- One of two uprights that hang a camera cradle's tube below its tilt shaft.
- Each end lies on a flat seat 16 mm wide, with two M3 screws 8.4 mm apart. The upper seat is 5 mm deep. The two rows are 45 mm apart, and the seats end in shoulders 54 mm apart.
- The upper seat has further rows 9 and 18 mm lower, so the cradle can be re-hung for a taller camera.
- Fixed screw heads pass 9.5 mm to the outer side of the strip's centreline as the cradle swings.
- Load: if the camera is jammed, the tilt drive puts 5 N m through one strip, bending it across its thickness. In normal use it shares 40 N of pull.
- Dry outdoor use.
- 400 a year, two in each machine.

The jammed drive decides this part; the camera's weight hardly matters. I fill the upper seat, 16 mm wide and 5 mm thick, which also keeps 1.5 mm from the passing screw heads.

The weakest section is across a pair of 3.4 mm holes, where 9.2 mm of width remains: 5,000 / (9.2 × 5²/6) = 130 MPa. Phenolic laminate would be at its limit. G10 breaks at about 340 MPa, so it has a margin of 2.6.

A slot 14 × 4 mm takes some mass from the middle. With 12 mm left there, the stress is 100 MPa, still below that at the holes. The length is 53.6 mm, so the strip drops between the shoulders with 0.2 mm at each end and comes out square. It is simply drilled and routed, the same for left and right.

The part in build123d (millimetres):

```python
"""Link strip."""

from build123d import *

TILT_Z = 180
CAMERA_TUBE_Z = 108
THICK_PLATE = 5
M3_CLEAR = 3.4
LINK_W = 16
LINK_BOLT = 4.2
HEAD_BOLT_Z = -9
STRIP_T = THICK_PLATE
STRIP_END = 4.5
STRIP_SLOT = (14, 4)
RING_BOLT_Z = 18
STRIP_SPAN = TILT_Z + HEAD_BOLT_Z - CAMERA_TUBE_Z - RING_BOLT_Z

with BuildPart() as part:
    with BuildSketch():
        RectangleRounded(LINK_W, STRIP_SPAN + 2 * STRIP_END - 0.4, 2)
        SlotOverall(*STRIP_SLOT, rotation=90, mode=Mode.SUBTRACT)
    extrude(amount=STRIP_T)
    with GridLocations(2 * LINK_BOLT, STRIP_SPAN, 2, 2):
        Hole(M3_CLEAR / 2)

result = part.part
```
